Inside a rim lock's case, a 7 mm latch stem runs 8.5 mm above the floor and has to be guided, sprung and stopped. Taking the stem's 2.5 mm cross pin, with the latch out, as datum: the latch head's back is 27.65 mm ahead, its 9.2 mm coil spring needs 24 mm of length, and the pin must be stopped after moving 13 mm back. The cover, 22 mm above the floor, needs a prop under its 2.1 x 7.2 mm slot, centred 15 mm behind the datum, and a cam's tooth sweeps to 7.5 mm beside the stem's axis. A lever pushes the pin back from ahead, its underside 16.1 mm above the floor. Side force on the latch loads the guide with about 300 N and a key forced against the stop with up to 100 N; 50,000 a year, dry and greased.

Four jobs fall on two planes across the stem, so a U of sheet does them all. It is stamped and folded from 1.5 mm DC01, spot welded to the case's floor and painted with it.

The front leg carries the stem in a 7.5 mm hole, which leaves room for paint, and is the spring's seat. It ends about 3 mm above the hole, 1 mm under the lever that pushes the pin. The rear leg has an 8.2 mm hole, so it doesn't fight the front one for the stem's line. Its face stops the cross pin after 13 mm.

That leg runs on up to the cover and props it. A 6 mm wide tenon, 1.3 mm high, enters the cover's slot without coming through to the door.

The guide is 19.4 mm long over its legs, which the spring's seat and the pin's stop fix between them. Its width is 13 mm, so the cam's tooth passes 1 mm away.

CAD program (CadQuery, mm):

```python
"""Latch guide, upside down: its sole on z = 0, its legs toward -z.

y runs ahead, toward the latch head, from the middle of the guide's length, 6.05 behind the cross pin with the latch out.
COVER_FRONT, LATCH_DEPTH and GUIDE_TOP count from the case's outer face, one SHEET below its floor.
"""

import cadquery as cq

DEPTH = 25
SHEET = 1.5
FOLD = 0.5
COVER_FRONT = DEPTH - SHEET
LATCH_DEPTH = 10
GUIDE_L, GUIDE_W, GUIDE_TOP, GUIDE_BEARING, GUIDE_CLEAR, TENON = 19.4, 13, 16.6, 7.5, 8.2, (1.3, 6)

r = (1 + FOLD) * SHEET
half = GUIDE_L / 2
front_end, rear_end = SHEET - GUIDE_TOP, SHEET - COVER_FRONT
tenon, width = TENON

# The bent sheet, with its folds and the rounded ends of its legs
guide = (
    cq.Workplane("YZ")
    .polyline([
        (-half, rear_end),
        (-half, 0),
        (half, 0),
        (half, front_end),
        (half - SHEET, front_end),
        (half - SHEET, -SHEET),
        (SHEET - half, -SHEET),
        (SHEET - half, rear_end),
    ])
    .close()
    .extrude(GUIDE_W / 2, both=True)
)
guide = guide.edges("|X and >Z").fillet(r)
guide = (
    guide.edges("|X")
    .edges(cq.selectors.BoxSelector((-GUIDE_W, 0.1 - half, -SHEET - 0.1), (GUIDE_W, half - 0.1, -SHEET + 0.1)))
    .fillet(FOLD * SHEET)
)
guide = guide.edges("|Y").filter(lambda e: e.Center().z < -r).fillet(0.75)

# The rear leg's tenon
tongue = (
    cq.Workplane("XY", origin=(0, -half, rear_end - tenon))
    .box(width, SHEET, tenon, centered=(True, False, False))
    .edges("|Y and <Z")
    .fillet(0.75)
)
guide = guide.union(tongue)
guide = (
    guide.edges("|Y")
    .edges(cq.selectors.BoxSelector((-width / 2 - 0.1, -half - 1, rear_end - 0.1), (width / 2 + 0.1, 0, rear_end + 0.1)))
    .fillet(0.3)
)

# The stem's holes
stem = cq.Workplane("XZ", origin=(0, 0, SHEET - LATCH_DEPTH))
guide = guide.cut(stem.circle(GUIDE_BEARING / 2).extrude(-GUIDE_L))
guide = guide.cut(stem.circle(GUIDE_CLEAR / 2).extrude(GUIDE_L))

result = guide
```
